Floor of the chassis of a 65 kg indoor robot that sprays disinfectant; 500 a year. Origin at its centre, x right, y forward, mm.

- Keep clear for wheels, battery and hangers: x ±215, y ±84.
- Shell around it: 484 × 474 inside, corners R92, sides slightly bowed.
- Castors below, trailing 30, up to 200 N each: four M8 on 61.5 × 51.5 round (±150, ±160).
- Columns above: M6 at (±190, ±104).
- Brackets that bridge the opening, M5: (±14, ±100) from above; (±55, ±100), (±114, ±100), (±130, ±100) from below.
- M4: (±227, ±45), (±60, ±222), (±70, −157 ±25), (±31, 160).
- M3: (0 and ±80, 162 ±40); pairs 30 apart round (±205, −119), outer hole turned 5° forward.
- Leads up to 6 thick, in grommets for 11 mm holes: (0, −208.5), (±20, 209), (−98, 160), (±206, −99).

Everything here is a hole pattern in one plane, so I laser cut the plate from S235, tap it in a jig and powder coat it with the threads masked.

The thickness is 5 mm. That gives an M8 thread four turns, so castors and units screw straight in without nuts. With its wheel swung outward, a castor's 200 N acts about 95 mm from the nearest column. Over a strip some 100 mm wide that bends the plate to 19,000 / 417 = 46 MPa, far below yield.

The opening is 436 × 176 mm with R8 corners: 3 mm clear of the wheels' hubs and 4 mm clear of the hangers. The outline, 474 × 464 mm, follows the shell with 5 mm to spare. This leaves strips only 19 mm wide beside the wheels, with the M4 holes at x = ±227 in their middle. The brackets across the opening tie its front and rear edges together.

Columns get 6.6 mm clearance holes, as they are threaded themselves.

CAD program (build123d, mm):

```python
"""Base plate."""

import math
from build123d import *

WALL = 3
FLAT, BOW = 50, 700
BASE_PLAN = (255, 250, 105)
BUMPER_LEAD_X = -20
SHELL_TOP = 208
PLATE_Z, PLATE_T, PLATE_INSET = 100, 5, 18
TOP_T = 4
CASTORS, CASTOR_HOLES = [(x, y) for y in (-160, 160) for x in (-150, 150)], (61.5, 51.5)
WHEEL_OPENING = (436, 176, 8)
COLUMNS = [(x, y) for x in (-190, 190) for y in (-104, 104)]
TRAY_SCREWS = [(x, y) for x in (-55, 55) for y in (-100, 100)]
STIRRUP_SCREWS = [(x, y) for x in (-130, -114, 114, 130) for y in (-100, 100)]
STRAP_SCREWS = [(x, y) for x in (-14, 14) for y in (-100, 100)]
SKIRT_SCREWS = [(x, y) for x in (-227, 227) for y in (-45, 45)] + [(x, y) for x in (-60, 60) for y in (-222, 222)]
REAR_CLIFF, FRONT_CLIFF = (205, -119, 175), (170, 202, 22)  # x, y and degrees from straight ahead of the right-hand sensors
CLIFF_SCREWS = 30
DRIVER_Y = -157
DRIVER_SCREWS = (140, 50)
SPEAKER, SPEAKER_SCREWS = (0, 160), 62
GROMMETS, GROMMET_HOLE = {"socket": (0, -208.5), "edge": (20, 209), "bumper": (BUMPER_LEAD_X, 209), "speaker": (-98, 160), "left": (-206, -99), "right": (206, -99)}, 11
POWER_BOARD_Y = 162
POWER_BOARD_SCREWS = (160, 80)
CLEAR = {3: 3.4, 4: 4.5, 5: 5.5, 6: 6.6, 8: 9}
TOP_Z = SHELL_TOP - WALL - TOP_T
REAR_CLIFFS, FRONT_CLIFFS = ([Location((s * x, y, z), (0, 0, -s * turn)) for s in (-1, 1)] for (x, y, turn), z in ((REAR_CLIFF, PLATE_Z), (FRONT_CLIFF, TOP_Z)))
UP = (Align.CENTER, Align.CENTER, Align.MIN)


def grid(across, along, x=0, y=0):
    """The four corners of a rectangle round (x, y), or its two ends if one size is 0."""
    return sorted({(x + i * across / 2, y + j * along / 2) for i in (-1, 1) for j in (-1, 1)})


def board_holes(screws, y=0):
    """Corners and middle of both long edges."""
    return grid(*screws, y=y) + grid(0, screws[1], y=y)


def plan(shape, inset=0):
    """The outline of the robot's base, set in by an even distance."""
    a, b, r = shape
    flank, end = Vector(a - BOW, FLAT), Vector(FLAT, b - BOW)
    across = (end - flank).normalized()
    corner = (flank + end) / 2 + Vector(-across.Y, across.X) * math.sqrt((BOW - r) ** 2 - (end - flank).length ** 2 / 4)
    p, q = (c + (corner - c).normalized() * (BOW - inset) for c in (flank, end))
    with BuildSketch() as outline:
        with BuildLine():
            Line((a - inset, 0), (a - inset, FLAT))
            RadiusArc((a - inset, FLAT), p, inset - BOW)
            RadiusArc(p, q, inset - r)
            RadiusArc(q, (FLAT, b - inset), inset - BOW)
            Line((FLAT, b - inset), (0, b - inset))
            mirror(about=Plane.YZ)
            mirror(about=Plane.XZ)
        make_face()
    return outline.sketch


def drill(spots, d, z0, z1):
    """Upright holes through the piece that is being built."""
    with Locations(*[(x, y, z0) for x, y in spots]):
        Cylinder(d / 2, z1 - z0, align=UP, mode=Mode.SUBTRACT)


def castor_screws():
    return [spot for x, y in CASTORS for spot in grid(*CASTOR_HOLES, x, y)]


def cliff_screws(places):
    return [tuple((at * Pos(x, y)).position)[:2] for at in places for x, y in grid(CLIFF_SCREWS, 0)]


def base_plate_taps():
    return {8: castor_screws(), 5: TRAY_SCREWS + STIRRUP_SCREWS + STRAP_SCREWS, 4: SKIRT_SCREWS + grid(*DRIVER_SCREWS, y=DRIVER_Y) + grid(SPEAKER_SCREWS, 0, *SPEAKER),
            3: board_holes(POWER_BOARD_SCREWS, POWER_BOARD_Y) + cliff_screws(REAR_CLIFFS)}


with BuildPart() as plate:
    with BuildSketch():
        add(plan(BASE_PLAN, PLATE_INSET))
        RectangleRounded(*WHEEL_OPENING, mode=Mode.SUBTRACT)  # wheels, battery and hangers
    extrude(amount=PLATE_T)
    drill(COLUMNS, CLEAR[6], 0, PLATE_T)
    drill(GROMMETS.values(), GROMMET_HOLE, 0, PLATE_T)
    for d, spots in base_plate_taps().items():
        drill(spots, d, 0, PLATE_T)

result = plate.part
```
